- Low fence along the side of a tray on a hospital robot's rack; keeps totes from sliding off.
- Datum: underside of the tray, midway between two upright tubes.
- Tubes: steel, 25 mm diameter, 628 mm apart between centres.
- The tray's side rim stands 30 mm high. Its outer face is 8 mm outboard of the tubes' centres, and the guard should line up with it.
- Totes are lifted in over the guard; keep its top below 130 mm.
- Load: 25 kg of goods thrown sideways at half of gravity, about 125 N spread along the length.
- Hands and sleeves brush over it; wiped daily with disinfectant.
- 600 a year.

A flat strip would be too weak outward. Over the 603 mm between the tubes, 125 N gives 125 × 603 / 8 = 9.4 N m. In plain 1.2 mm sheet, 85 mm high, that is about 460 MPa. Folding a 12 mm lip inward along the top and bottom brings it down to 95 MPa, which DC01 carries, and puts a smooth fold where hands brush over the top. The lips' cut edges face the totes, where fingers reach in to lift, so they are deburred and rounded to at least 0.3 mm before coating.

The guard starts 33 mm above the tray's underside. That leaves a 3 mm slit over the rim, so liquid can be wiped out, and puts the top at 118 mm.

It is laser cut, folded twice and welded between the tubes, then coated with the rack. The blank is 605 mm long, and its ends are coped to the 25 mm tubes. The lips touch the tubes, while the web stands 1 to 2 mm off, which leaves room for the weld. Both ends are alike, so one piece fits either side.

The part in CadQuery (millimetres):

```python
"""Side guard. The origin is on its outer face at mid-height, 75.5 mm above the tray's underside and midway between the tubes; x points outward, z up."""

import cadquery as cq

SIDES = (1, -1)
RACK_YS = (-88, 540)
TUBE_D = 25
GUARD_T = 1.2
GUARD_H = 85
GUARD_LIP = 12
GUARD_OUT = 8
GUARD_COPE = 1
RACK_SPAN = RACK_YS[1] - RACK_YS[0]
GUARD_L = RACK_SPAN - TUBE_D + 2 * GUARD_COPE


def block(depth, length, height, radius):
    """A block from the lips' edge outward, with its two long outer edges rounded."""
    return (
        cq.Workplane("XY", origin=(-GUARD_LIP, 0, 0))
        .box(depth, length, height, centered=(False, True, True))
        .edges(">X and |Y")
        .fillet(radius)
    )


inside = block(GUARD_LIP - GUARD_T, GUARD_L + 2, GUARD_H - 2 * GUARD_T, GUARD_T)
tubes = (
    cq.Workplane("XY")
    .pushPoints([(-GUARD_OUT, s * RACK_SPAN / 2) for s in SIDES])
    .circle(TUBE_D / 2)
    .extrude(GUARD_H, both=True)
)

guard = block(GUARD_LIP, GUARD_L, GUARD_H, 2 * GUARD_T).cut(inside).cut(tubes)

result = guard
```
